This is the body of a prosthetic finger's inner link, between knuckle and outer joint.

Datum: knuckle axis; X to the joint, Z to the back.
- Joint axis parallel, at X = 35. Each hinge swings 90 degrees from straight.
- Two steel plates carry the hinges: 1 mm thick, 9 high, outer faces 8.2 apart, to be bonded in.
- At each end a fork: slot 9 wide, floor 7 from the axis, cheeks of 6.6 radius.
- Torsion springs between the plates: 9.7 across at the knuckle, 7.4 at the joint, both about 6 wide. Each has a 5 mm leg in this link and a 10 mm leg in the fork.
- A 0.8 mm line comes from X = -10, Z = -9.5 and passes the joint 5.2 below its axis. It pulls up to 290 N.
- Width up to 18 mm.
- Handled daily; 400 a year.

The steel plates carry the hinges, so this piece is left to give shape, stops and ways for line and springs. That means many small cavities, which at 400 a year suit sintered PA12.

It is a hollow barrel, 15.6 mm wide at the ends. The plates lie in grooves with 0.15 mm for adhesive. A crowned tongue at each end clears the fork by 0.4 mm. Faces on the back meet the neighbours when the finger is straight; slanted faces on the palm side meet at 90 degrees.

The knuckle spring is taller than the plates' groove, so its room opens to one side and the coil goes in there before the plate. Slits let the long legs swing, and hold them wound until they enter the forks.

A keel on the palm side takes the line in at X = 17. Its mouth has a 5 mm radius, since the line turns there as the knuckle bends. A 1.8 mm tunnel leads on to a groove round the joint's tongue.

A plain outer fork catches the line when the joint closes. The tunnel opens on the slanted face 6.8 to 10 mm from the joint axis, and such a fork is solid from 7 mm outward: at 90 degrees that leaves under 0.2 mm for a 0.8 mm line, and the pinch begins at about 82. The outer fork's designer is therefore asked for a straight groove in the middle of the fork's floor, from the palm edge to the mouth of the line's hole. It is 1.8 mm wide with rounded edges, and its flat bottom lies square to the fork's length, 8 mm from the joint axis; the line comes to 7.6. Without that groove the joint can't close to 90 degrees unharmed.

This link is drawn to suit. At 90 degrees the freed line turns about 10 degrees over the palm-side lip of the tunnel's outlet, where a plain sharp edge would fray it. That lip has the mouth's 5 mm radius, carried through 15 degrees.

The part in CadQuery (millimetres):

```python
"""First link."""

import math
import cadquery as cq

JOINT_R, JOINT_CROWN, JOINT_GAP = 6.6, 0.7, 0.4
JOINT_SWING = 90
TONGUE_W, SLOT_W = 8.2, 9
HEEL = 8.6  # the heels on the back meet when the joint is straight
PLATE_T = 1
PLATE_H = 9
PLATE_GLUE = 0.15
SPRINGS = {"knuckle": (0.7, 4.5), "joint": (0.6, 3.4)}
SHORT_LEG = 5
LEG_RELIEF = 3.5
COIL_PLAY, LEG_SLIT, LEG_POCKET = 0.25, (112, 274), (-4, -1.9)
LINE_D, TUNNEL_D = 0.8, 1.8
LINE_BEND = 5  # radius of every lip that a line slides over
OUTLET_LIP, OUTLET_TURN = 8.7, 15  # the lip of the tunnel's outlet: where it begins, back from the end of the line's way, and the angle of its bend
LINE_DROP = 7.2  # where it enters the first link
KEEL_START, KEEL_R, KEEL_NOSE = 17, 2.5, 5
JOINT_LEVER, GROOVE_W = 5.2, 1.4  # at the joint it lies in a groove round the tongue, as on a pulley


def polar(r, degrees):
    return r * math.cos(math.radians(degrees)), r * math.sin(math.radians(degrees))


def section(x, y0, y1, z0, z1, n, mid):
    """The outline across X at x: y0 to y1 wide at height mid, z0 to z1 high. n: 2 is an ellipse, 6 nearly square."""
    y, half, edges = (y0 + y1) / 2, (y1 - y0) / 2, []
    for high in (z1 - mid, z0 - mid):
        turns = [k * math.pi / 200 for k in range(201)]
        fine = [(y + half * math.copysign(abs(math.cos(t)) ** (2 / n), math.cos(t)), mid + high * max(math.sin(t), 0) ** (2 / n)) for t in turns]
        fine[-1] = (y0, mid)
        run = [0]
        for a, b in zip(fine, fine[1:]):
            run.append(run[-1] + math.dist(a, b))
        between = []
        for k in range(1, 12):
            s = run[-1] * k / 12
            i = sum(r <= s for r in run) - 1
            between.append([a + (b - a) * (s - run[i]) / (run[i + 1] - run[i]) for a, b in zip(fine[i], fine[i + 1])])
        ways = [cq.Vector(0, 0, math.copysign(run[-1] / 12, way * high)) for way in (1, -1)]
        points = [cq.Vector(x, *p) for p in (fine[0], *between, fine[-1])]
        edges.append(cq.Edge.makeSpline(points, tangents=ways, parameters=list(range(13)), scale=False))
    return cq.Wire.assembleEdges(edges)


def rounded(row, depth):
    """Rows that close an end over depth with a dome."""
    x, y0, y1, z0, z1, n, mid = row
    y, rows = (y0 + y1) / 2, []
    for f in (0.12, 0.2, 0.3, 0.4, 0.5, 0.6, 0.7, 0.8, 0.87, 0.93, 0.97, 0.99, 1):
        rows.append((x + depth * (1 - math.sqrt(1 - f * f)), y + (y0 - y) * f, y + (y1 - y) * f, mid + (z0 - mid) * f, mid + (z1 - mid) * f, n, mid))
    return rows


def even(rows, count, step):
    """count rows at even steps, on curves that pass through the given ones and never overshoot them."""
    steps = [step(a, b) for a, b in zip(rows, rows[1:])]
    rates = [[(v - u) / h for u, v in zip(a, b)] for a, b, h in zip(rows, rows[1:], steps)]
    slopes = [rates[0], *([2 * p * q / (p + q) if p * q > 0 else 0 for p, q in zip(a, b)] for a, b in zip(rates, rates[1:])), rates[-1]]
    out = []
    for i in range(count):
        s, k = i * sum(steps) / (count - 1), 0
        while k < len(steps) - 1 and s > steps[k]:
            s, k = s - steps[k], k + 1
        t, h = s / steps[k], steps[k]
        out.append([(1 + 2 * t) * (1 - t) ** 2 * a + t * (1 - t) ** 2 * h * p + t * t * (3 - 2 * t) * b + t * t * (t - 1) * h * q for a, b, p, q in zip(rows[k], rows[k + 1], slopes[k], slopes[k + 1])])
    return out


def sculpt(rows, count):
    """A smooth solid along X through rows (x, y0, y1, z0, z1, n, mid)."""
    rows = even(rows, count, lambda a, b: math.hypot(b[0] - a[0], max(abs(v - u) for u, v in zip(a[1:5], b[1:5]))))
    return cq.Solid.makeLoft([section(*row) for row in rows])


def fan(r, start, end, y0, y1):
    """A sector about the origin in X and Z, counter-clockwise from start to end, drawn out from y0 to y1."""
    return (
        cq.Workplane("XZ", origin=(0, y0, 0))
        .lineTo(*polar(r, start))
        .threePointArc(polar(r, (start + end) / 2), polar(r, end))
        .close()
        .extrude(y0 - y1)
    )


def disc(r, y0, y1):
    return cq.Workplane("XZ", origin=(0, y0, 0)).circle(r).extrude(y0 - y1)


def bell(d, angle, bend=LINE_BEND, run=0.5):
    """A mouth that opens toward +Z from a throat of d: an arc through that angle, then a cone."""
    def lip(a):
        return d / 2 + bend - polar(bend, a)[0], polar(bend, a)[1]

    rim = lip(angle)[0] + polar(run, angle)[1], lip(angle)[1] + polar(run, angle)[0]
    return (
        cq.Workplane("XZ")
        .moveTo(*lip(0))
        .threePointArc(lip(angle / 2), lip(angle))
        .lineTo(*rim)
        .lineTo(0, rim[1])
        .lineTo(0, 0)
        .close()
        .revolve(360, (0, 0, 0), (0, 1, 0))
    )


FLEX_FACE = 180 + JOINT_SWING / 2  # the two slanted faces on the palm side meet at full flexion


def leg_seat(kind):
    wire, radius = SPRINGS[kind]
    return radius + wire / 2


def tongue():
    """The crowned head at each end of a first link."""
    return (
        cq.Workplane("XY")
        .moveTo(0, -TONGUE_W / 2)
        .lineTo(JOINT_R - JOINT_CROWN, -TONGUE_W / 2)
        .threePointArc((JOINT_R, 0), (JOINT_R - JOINT_CROWN, TONGUE_W / 2))
        .lineTo(0, TONGUE_W / 2)
        .close()
        .revolve(360, (0, 0, 0), (0, 1, 0))
    )


length, half, depth = 35, 7.9, 7.7
link_ends = [cq.Location(), cq.Location((length, 0, 0), (0, 0, 1), 180)]
rows = [(-1, -half, half, -depth, HEEL, 2.5, 0), (length / 2, 0.2 - half, half - 0.2, -depth, depth, 2.4, 0), (length + 1, -half, half, -depth, HEEL, 2.5, 0)]
keel = [(x, -half / 2 - 1, half / 2 + 1, -LINE_DROP - KEEL_R, -1, 2, -4) for x in (KEEL_START - 3.5, length - 2)]
inner = TONGUE_W / 2 - PLATE_T

link = cq.Workplane(obj=sculpt(rows, 8)).union(sculpt(rounded(keel[0], KEEL_NOSE) + keel[1:], 16))
for end in link_ends:
    link = link.cut(fan(16, 90, 540 - FLEX_FACE, -12, 12).val().moved(end))
    for side in (1, -1):  # shoulders round the fork's cheeks
        link = link.cut(disc(JOINT_R + JOINT_GAP, side * TONGUE_W / 2, side * 12).val().moved(end))
    link = link.union(tongue().val().moved(end))

# hollow, with a groove for each plate
middle = cq.Workplane("XY", origin=(length / 2, 0, 0))
link = link.cut(middle.box(length, 2 * inner, 2 * leg_seat("joint")))
for side in (1, -1):
    link = link.cut(
        middle.center(0, side * (inner + PLATE_T / 2))
        .box(2 * length, PLATE_T + 2 * PLATE_GLUE, PLATE_H + 2 * PLATE_GLUE)
    )

# the knuckle's spring stands higher than a plate's groove, so its room is open on the side that it goes in from
link = link.cut(
    cq.Workplane("XY", origin=(0, -TONGUE_W / 2, 0))
    .box(SHORT_LEG + 1.5, inner + TONGUE_W / 2, leg_seat("knuckle"), centered=False)
)

# room for the coil, and a slit whose end keeps the long leg wound up until it enters its fork
for end, kind, mouth in zip(link_ends, SPRINGS, (TONGUE_W / 2, inner)):
    coil = disc(leg_seat(kind) + COIL_PLAY, -mouth, inner)
    relief = cq.Workplane("XY").box(LEG_RELIEF, 2 * inner, leg_seat(kind) + COIL_PLAY + 0.05, centered=(False, True, False))
    slit = fan(8, *LEG_SLIT, LEG_POCKET[1], -SLOT_W / 2).intersect(
        cq.Workplane("XY", origin=(0, 0, leg_seat(kind) + COIL_PLAY / 2 - 10)).box(20, 20, 20)
    )
    for room in (coil, relief, slit):
        link = link.cut(room.val().moved(end))

# the line: an open groove, a bell mouth, a straight tunnel in the keel, and the groove round the tongue
link = link.cut(
    cq.Workplane("XZ")
    .polyline([(4.5, -12), (4.5, -LINE_DROP), (KEEL_START, TUNNEL_D / 2 - LINE_DROP - 0.1), (KEEL_START, -12)])
    .close()
    .extrude(TUNNEL_D / 2, both=True)
)
# straight from the keel's mouth to the groove round the tongue
way_start, way_end = cq.Vector(KEEL_START, 0, -LINE_DROP), cq.Vector(length, 0, -JOINT_LEVER)
way_length = (way_end - way_start).Length
way_plane = cq.Plane(way_start, normal=way_start - way_end)  # at the start of the line's way, Z out of it
way_in = cq.Location(way_plane)
link = link.cut(bell(TUNNEL_D - 0.1, 25).val().moved(way_in * cq.Location((0, 0, -2))))
# the outlet's lip, over which the line turns as the joint closes; its throat is hardly narrower than the tunnel, so that they meet without an edge to speak of
outlet = way_in * cq.Location((0, 0, OUTLET_LIP - way_length), (1, 0, 0), 180)
link = link.cut(bell(TUNNEL_D - 0.02, OUTLET_TURN, run=1).val().moved(outlet))
link = link.cut(cq.Workplane(way_plane).circle(TUNNEL_D / 2).extrude(3.5 - way_length))
groove = fan(JOINT_R + JOINT_GAP, -130, 20, -GROOVE_W / 2, GROOVE_W / 2).cut(disc(JOINT_LEVER - LINE_D / 2, -GROOVE_W, GROOVE_W))
link = link.cut(groove.translate((length, 0, 0)))

result = link
```
